We need the top cover of a 249 g folding drone, 50,000 a year. Datum: ground z = 0, centre line x = 0, nose toward −y.

It meets the lower shell at z = 36.7 ahead of y = 4, and at z = 22 behind y = 9. There it also closes the rear hinge housings, which reach x = ±34.7 between y = 30 and 63. The front arms swing about (±29, −23) and need an opening up to z = 45.9. A separate nose piece closes the front under the cover, ahead of y = −52.7.

Clearance holes for 1.7 mm screws from below lie at (±27.5, −44), face z = 37.9, and at (±12.5, 57), face z = 46. A satellite aerial under the cover reaches z = 51 at (0, −28), and the warm motor board lies round (0, 26).

The battery slides in at the tail under z = 47.7, until its end cap meets the rear edges of the cover's sides at y = 63. Its 8 mm wide hook, face at y = 70, catches on the cover and pulls with 5.5 N in a knock. Outdoor use, 0 to 40 °C.

The satellite aerial looks up through this cover, so it must be plastic. ABS, injection moulded, suits 50,000 a year and a visible surface. The top is 1.05 mm thick and the sides 1.15 mm, drafted 1° so that the cover leaves the core.

The top is crowned to a 130 mm radius, which stiffens the thin skin and clears the aerial. The outer edge is rounded by 1.1 mm. Two bulges on the flanks close the rear hinge housings. The pocket in each reaches inward to x = ±23.3, with its ends 1.05 mm inside the bulge's, so the flank beside it is 1.0 to 1.2 mm thick. A pocket that stopped at x = ±24.6 would leave 2.3 mm there, twice the other walls, and the flank would sink where it meets the visible skin.

At the tail the rear wall comes down to z = 47.7, and the battery's hook catches behind it. A 0.35 mm bevel on that lip leads the battery in.

Four bosses hang from the roof to the given faces, 3.5 to 3.7 mm across at the foot, with 1.35 mm pilot holes for thread-forming screws. The front pair's holes run up to z = 48.5, 0.4 mm short of the roof's inner face. If they stopped at z = 46, 2.9 mm of solid boss would be left under the 1.05 mm roof and would show as a sink mark on top. Two vents in each flank, 7.5 × 1 mm, let warm air out beside the motor board. They face sideways, so each side of the mould needs a slide.

The model, in CadQuery:

```python
"""Top cover."""

from math import atan2, cos, radians, sin, tan
import cadquery as cq

WALL = 1.05
COVER_WALL = 1.15
DRAFT = tan(radians(1))
RIB_DRAFT = tan(radians(0.6))
PILOT_D = 1.35
BOSS_D = 3.6
PLAN_Z = 50
NOSE_PLAN = [(0, -72.2, 100), (20.3, -68.8, 4), (23.3, -62, 3), (32, -57, 3), (34.3, -12, 3)]
FLANK_X, WAIST_Y = 23, -0.5
PLAN = NOSE_PLAN + [(FLANK_X, WAIST_Y, 1.5), (FLANK_X, 69.6, 7), (0, 72.6, 100)]
CROWN = [(0, -61.5, 45), (15, -59, 6), (15, 61, 6), (0, 63, 45)]
CROWN_Z, CROWN_R, CREASE_Z, ROOF_SLOPE = 54.5, 130, 53.6, 0.29
EDGE_R, NOSE_LIP, LIP_BEVEL = 1.1, 1.7, 0.35
SEAM_HIGH = 36.7
SEAM_LOW = 22
SEAM = [(-80, SEAM_HIGH, 0), (4, SEAM_HIGH, 4), (9, SEAM_LOW, 4), (80, SEAM_LOW, 0)]
POD_Y, TAIL_Y, TAIL_LEAN, TAIL_LIP_Z, WING_LIP_Z = -52.7, 63, 0.3, 47.7, 45.9
BULGE = [(21, 30.4, 0), (34.7, 39.4, 2), (33.9, 57.4, 2), (21, 62.8, 0)]
BULGE_TOP, BULGE_SLOPE = 28.6, 0.2
VENT_YS, VENT_Z, VENT_L, VENT_H = (42.5, 51), 48.6, 7.5, 1.0
COVER_SCREW_FRONT, COVER_SCREW_REAR = (27.5, -44), (12.5, 57)
DECK_Z = 44.4
PIVOT_X, PIVOT_Y, ARM_Z = 29, -23, 37
SWEEP, FOLD = 31, 122
SEAT_Y = 6.5
SEAT_R = 9.2
BEAM_IN = SEAT_Y - SEAT_R
HUB_R = 5.6
ROOT_TAPER = 6.7


def outline(wp, points, grow=0.0):
    """A closed wire through (x, y, corner radius), set outward by grow."""
    corners = [cq.Vector(p[0], p[1]) for p in points]
    turn = 1 if sum(a.cross(b).z for a, b in zip(corners, corners[1:] + corners[:1])) > 0 else -1
    ends = []
    for k, corner in enumerate(corners):
        before = (corner - corners[k - 1]).normalized()
        after = (corners[(k + 1) % len(corners)] - corner).normalized()
        bend = atan2(before.cross(after).z, before.dot(after))
        out = cq.Vector(before.y + after.y, -before.x - after.x).normalized() * turn
        tip = corner + out * (grow / cos(bend / 2))
        if points[k][2]:
            convex = 1 if bend * turn > 0 else -1
            radius = max(points[k][2] + convex * grow, 0.1)
            run = radius * tan(abs(bend) / 2)
            middle = tip - out * (convex * radius * (1 / cos(bend / 2) - 1))
            ends.append((tip - before * run, middle, tip + after * run))
        elif abs(bend) > 1e-9:
            ends.append((tip,))
    wp = wp.moveTo(ends[0][0].x, ends[0][0].y)
    for this, following in zip(ends, ends[1:] + ends[:1]):
        if len(this) == 3:
            wp = wp.threePointArc(this[1], this[2])
        if (following[0] - this[-1]).Length > 1e-6:
            wp = wp.lineTo(following[0].x, following[0].y)
    return wp.close()


def both(half):
    """The whole outline of which half is the side x >= 0."""
    return list(half) + [(-x, y, r) for x, y, r in reversed(half) if x]


def stack(points, levels):
    """A sketch lofted through (height, grow) levels: drafted walls and chamfers."""
    wires = [outline(cq.Workplane("XY", origin=(0, 0, z)), points, grow).val() for z, grow in levels]
    return cq.Workplane(obj=cq.Solid.makeLoft(wires, True))


def tapered(points, z0, z1, grow=0.0):
    """A sketch extruded from z0, narrowing toward z1."""
    return stack(points, [(z0, grow), (z1, grow - DRAFT * abs(z1 - z0))])


def across(points, x0=-60, x1=60):
    """A sketch in (y, z) extruded along x."""
    return outline(cq.Workplane("YZ", origin=(x0, 0, 0)), points).extrude(x1 - x0)


def along(points, y0=-100, y1=100):
    """A sketch in (x, z) extruded along y."""
    return outline(cq.Workplane("XZ", origin=(0, y0, 0)), points).extrude(y0 - y1)


def block(x0, x1, y0, y1, z0, z1):
    return cq.Workplane("XY").box(x1 - x0, y1 - y0, z1 - z0, centered=False).translate((x0, y0, z0))


def peg(at, z0, z1, d, draft):
    """A round boss or hole, d across at z0 and narrowing toward z1."""
    length = abs(z1 - z0)
    way = cq.Vector(0, 0, 1 if z1 > z0 else -1)
    return cq.Workplane(obj=cq.Solid.makeCone(d / 2, d / 2 - draft * length, length, cq.Vector(*at, z0), way))


def below(line, floor=-30):
    """The sketch of all that lies under a line."""
    return list(line) + [(line[-1][0], floor, 0), (line[0][0], floor, 0)]


def pair(body):
    """A feature of one side, with its mirror image."""
    return body.mirror("YZ", union=True)


def roof(drop=0.0):
    """All that lies under the crowned top, lowered by drop."""
    crown = (
        cq.Workplane("XZ", origin=(0, -100, 0))
        .center(0, CROWN_Z - CROWN_R - drop)
        .circle(CROWN_R)
        .extrude(-200)
    )
    levels = [(0, 30), (CREASE_Z - drop - 30 * ROOF_SLOPE, 30), (CREASE_Z - drop + 5 * ROOF_SLOPE, -5)]
    return stack(both(CROWN), levels).intersect(crown)


def walls(inset=0.0, z0=0, z1=60):
    """The body's plan, drafted outward toward the floor."""
    return tapered(both(PLAN), z0, z1, grow=DRAFT * (PLAN_Z - z0) - inset)


def tail_edge(z):
    return TAIL_Y + TAIL_LEAN * (2 * z / TAIL_LIP_Z - 1)


def tail_room():
    """All that lies behind the cover's leaning tail edge and under its lip."""
    return across([(tail_edge(0), 0, 0), (90, 0, 0), (90, TAIL_LIP_Z, 0), (tail_edge(TAIL_LIP_Z), TAIL_LIP_Z, 0)])


def swing(z0, z1, gap, draft):
    """The sector that the front arm's root sweeps, between its open and its folded flank."""

    def turned(x, y, angle):
        a = radians(angle)
        return x * cos(a) - y * sin(a), x * sin(a) + y * cos(a)

    def flank(x):
        return turned(x, HUB_R / cos(radians(ROOT_TAPER)) + x * tan(radians(ROOT_TAPER)), SWEEP)

    def folded(x):
        return turned(x, BEAM_IN, SWEEP - FOLD)

    corners = [flank(-2), flank(20), turned(25, -20, SWEEP), folded(24), folded(0)]
    points = [(PIVOT_X + x, PIVOT_Y - y, 0) for x, y in corners]
    return stack(points, [(z, gap + draft * (z - ARM_Z)) for z in (z0, z1)])


def bulge_top(drop=0.0):
    def height(x):
        return BULGE_TOP - drop - BULGE_SLOPE * (x - FLANK_X)

    return along(below([(15, height(15), 0), (40, height(40), 0)]))


def lip_bevel():
    """Leads the battery's end cap and hook under the tail's lip."""
    top = TAIL_LIP_Z + LIP_BEVEL
    grow = DRAFT * (PLAN_Z - top)
    return block(-40, 40, tail_edge(TAIL_LIP_Z) + 1, 90, TAIL_LIP_Z - 0.1, top).cut(
        stack(both(PLAN), [(TAIL_LIP_Z - 0.2, grow - LIP_BEVEL - 0.18), (top + 0.1, grow + 0.12)])
    )


def cover_openings():
    """What the core leaves open under the cover's rim: seam, nose, tail and the front hinge windows."""
    nose = roof(NOSE_LIP).intersect(block(-50, 50, -90, POD_Y, 0, 60))
    window = tapered([(30, -35.4, 0), (40, -35.4, 0), (40, -30, 0), (30, -30, 0)], 30, WING_LIP_Z)
    return [
        across(below(SEAM)),
        nose,
        tail_room(),
        lip_bevel(),
        pair(swing(30, WING_LIP_Z, 0.5, -DRAFT)),
        pair(window),
    ]


def cover_vents():
    return (
        cq.Workplane("YZ", origin=(21, 0, 0))
        .pushPoints([(y, VENT_Z) for y in VENT_YS])
        .rect(VENT_L, VENT_H)
        .extrude(5)
    )


def bulge_pocket():
    """Keeps the bulge's ends and the flank inside it about as thick as the other walls."""
    inner = FLANK_X + 0.3 - WALL  # on the bulge's end lines, before the inset
    points = [(inner, 31.22, 0), *BULGE[1:3], (inner, 62.28, 0)]
    return tapered(points, SEAM_LOW - 1, 30, grow=-WALL).intersect(bulge_top(WALL * 1.1))


def make_top_cover():
    bulge = tapered(BULGE, SEAM_LOW - 1, 32).intersect(bulge_top())
    bulge = bulge.faces(">Z").edges().filter(lambda e: e.Center().x > 22).chamfer(0.9)

    cover = walls(z0=SEAM_LOW - 1).intersect(roof())
    cover = (
        cover.edges()
        .filter(lambda e: e.BoundingBox().zmin > 46 and e.BoundingBox().zmax < 52)
        .fillet(EDGE_R)
    )
    cover = cover.union(pair(bulge))
    cover = cover.cut(walls(COVER_WALL).intersect(roof(WALL))).cut(pair(bulge_pocket()))
    for opening in cover_openings():
        cover = cover.cut(opening)
    cover = cover.cut(pair(cover_vents()))

    # screw bosses
    for at, foot in ((COVER_SCREW_FRONT, SEAM_HIGH + 1.2), (COVER_SCREW_REAR, DECK_Z + 1.6)):
        cover = cover.union(pair(peg(at, 56, foot, BOSS_D + 0.3, RIB_DRAFT).intersect(roof(WALL / 2))))
    # the pilot holes run on to just under the roof, which would sink over a solid boss
    cover = cover.cut(pair(peg(COVER_SCREW_FRONT, SEAM_HIGH + 1.2, 48.5, PILOT_D, RIB_DRAFT)))
    cover = cover.cut(pair(peg(COVER_SCREW_REAR, DECK_Z + 1.6, 52.4, PILOT_D, RIB_DRAFT)))
    return cover


result = make_top_cover()
```
